One stage of the reduction gear in a small walking toy, turning on a fixed 2.5 mm steel rod. Places along the rod are from the middle of the gear case.

- It is driven by a 9-tooth pinion, 10.0 mm away, whose teeth run from −3.4 to −0.7 mm.
- It drives a 33-tooth wheel, 10.75 mm away, from 0.2 to 2.8 mm. That wheel slides 0.5 mm toward minus when its clutch slips.
- All teeth are module 0.5 with 20° pressure angle. Pinions are shifted out by 0.3 module and wheels in by as much.
- A spring 4.9 mm across lies on the driven wheel's axis, from −4.4 to 0.2 mm.
- The case's faces are at ±5.7 mm.
- The clutch lets through at most 115 mN m at the driven wheel.
- Speed about 230 rpm, greased, no service.
- 200,000 a year.

The centre distances fix the teeth: 31 on the wheel and 10 on the pinion, in one moulding, so no joint between them can slip.

The wheel runs from −2.9 to −1.0 mm, inside the width of the pinion that drives it. Its teeth are shifted inward and end at a radius of 8.05 mm. That leaves 10.75 − 8.05 − 2.45 = 0.25 mm to the spring; unshifted teeth of standard height would leave 0.05 mm. The pinion is 4.2 mm long, so the driven wheel stays in mesh as it slides.

At 115 mN m a pinion tooth carries 115 / 8.25 = 14 N. Its root is 0.8 mm thick, and 14 N at the tip makes about 53 MPa there, under the 65 MPa or so at which acetal yields.

Thin hubs reach to ±5.55 mm and keep the gear in place between the case's faces. The bore has 0.1 mm of play. Acetal runs on greased steel without a bush. A notch in one end hides the gate's stub.

CAD program (build123d, mm):

```python
"""Third gear."""

import math
from functools import cache
from build123d import *

BOSS_DRAFT = 0.6
PLAY = 0.1
MODULE, STAGES = 0.5, [(9, 25), (9, 29), (9, 31), (10, 33)]  # pinion and wheel, from the motor to the crankshaft
ROD_D = 2.5
SHIFT, THINNED, WHEEL_TOP, ROOT_GAP = 0.3, (0.02, 0.08), 0.6, 0.2  # backlash comes off pinion and wheel in mm; the others are in modules
GEAR_END = 5.55
GATE_NOTCH = (1.2, 0.3)  # width and depth of a notch in the end at minus, which keeps the stub of the gate off the case


def tan(degrees):
    return math.tan(math.radians(degrees))


def oblong(x0, x1, y0, y1):
    return [(x0, y0), (x1, y0), (x1, y1), (x0, y1)]


def grown(points, by):
    """A polygon with each side moved outward."""
    p = [complex(*q) for q in points]
    way = math.copysign(1, sum((a.conjugate() * b).imag for a, b in zip(p, p[1:] + p[:1])))
    out = [-1j * way * (b - a) / abs(b - a) for a, b in zip(p, p[1:] + p[:1])]
    corners = [q + by * (m + n) / (1 + (m * n.conjugate()).real) for q, m, n in zip(p, out[-1:] + out, out)]
    return [(q.real, q.imag) for q in corners]


def flat(corners):
    return Face(Wire.make_polygon(corners))


def prism(points, z0, z1, draft=0.0):
    """A polygon drawn at z0 and carried to z1; it narrows on the way by its draft."""
    a = [Vector(*p, z0) for p in points]
    b = [Vector(*p, z1) for p in grown(points, -abs(z1 - z0) * tan(draft))]
    return Solid(Shell([flat(a), flat(b), *(flat([a[k - 1], a[k], b[k], b[k - 1]]) for k in range(len(a)))]))


def post(at, d, z0, z1, draft=BOSS_DRAFT):
    """A round boss or hole of diameter d at z0; it narrows toward z1 by its draft."""
    plane, high = Plane((*at, z0), x_dir=(0.6, 0.8, 0), z_dir=(0, 0, z1 - z0)), abs(z1 - z0)
    return Solid.make_cone(d / 2, d / 2 - high * tan(draft), high, plane) if draft else Solid.make_cylinder(d / 2, high, plane)


def turned(profile, at=(0, 0)):
    """A solid of revolution about Z from its outline (radius, z), closed to the axis at both ends."""
    corners = [(0, profile[0][1]), *profile, (0, profile[-1][1])]
    return Solid.revolve(flat([(at[0] + 0.6 * r, at[1] + 0.8 * r, z) for r, z in corners]), 360, Axis((*at, 0), (0, 0, 1)))


def bore(d, z0, z1, at=(0, 0), lead=0.2):
    """A shaft's hole with a lead-in at both mouths."""
    return turned([(d / 2 + lead + 0.05, z0 - 0.05), (d / 2, z0 + lead), (d / 2, z1 - lead), (d / 2 + lead + 0.05, z1 + 0.05)], at)


PRESSURE = math.radians(20)


def involute(r, base):
    a = math.acos(min(base / r, 1))
    return math.tan(a) - a


def half_tooth(teeth, r):
    """Half the angle that a tooth spans at radius r. Pinions are shifted out, wheels in."""
    pitch, is_wheel = MODULE * teeth / 2, teeth > 17
    thick = MODULE * (math.pi / 2 + 2 * (-SHIFT if is_wheel else SHIFT) * math.tan(PRESSURE)) - THINNED[is_wheel]
    return thick / (2 * pitch) + math.tan(PRESSURE) - PRESSURE - involute(r, pitch * math.cos(PRESSURE))


def root_and_tip(teeth):
    """The pinions' teeth have their full height: the contact ratio is 1.35, and 1.1 when the load has taken up all play."""
    down, up = (1 + SHIFT, WHEEL_TOP) if teeth > 17 else (WHEEL_TOP, 1 + SHIFT)
    return MODULE * (teeth / 2 - down - ROOT_GAP), MODULE * (teeth / 2 + up)


def spur(teeth, z0, z1):
    """Involute teeth."""
    pitch, (root, tip) = MODULE * teeth / 2, root_and_tip(teeth)
    start = max(pitch * math.cos(PRESSURE), root)
    radii = [root] * (start > root) + [start, 0.6 * start + 0.4 * tip, tip]
    edges = []
    for k in range(teeth):
        flanks = [[Vector(r, 0, z0).rotate(Axis.Z, math.degrees(2 * math.pi * j / teeth + way * half_tooth(teeth, r))) for r in radii] for j, way in ((k, -1), (k, 1), (k + 1, -1))]
        for flank in flanks[:2]:
            edges += [Edge.make_line(*flank[:2])] * (start > root) + [Edge.make_three_point_arc(*flank[-3:])]
        edges += [Edge.make_line(flanks[0][-1], flanks[1][-1]), Edge.make_line(flanks[1][0], flanks[2][0])]
    return Solid.extrude(Face(Wire(edges)), (0, 0, z1 - z0))


def gate_notch(end):
    wide, deep = GATE_NOTCH
    return prism(oblong(0, 3, -wide / 2, wide / 2), end - math.copysign(deep, end), end + math.copysign(0.1, end), -10)


THIRD_Z = (-2.9, -1.0, 3.2)


def compound_gear(wheel, pinion, levels, shaft):
    hub = 2 * root_and_tip(pinion)[0] * math.cos(math.pi / pinion / 2)
    with BuildPart() as gear:
        add(spur(wheel, *levels[:2]))
        add(spur(pinion, *levels[1:]))
        add([post((0, 0), hub, levels[2], GEAR_END), post((0, 0), hub + 0.1, levels[0], -GEAR_END)])
        add([bore(shaft + PLAY, -GEAR_END, GEAR_END), gate_notch(-GEAR_END)], mode=Mode.SUBTRACT)
    return gear.part


@cache
def make_third_gear():
    return compound_gear(STAGES[2][1], STAGES[3][0], THIRD_Z, ROD_D)


result = make_third_gear()
```
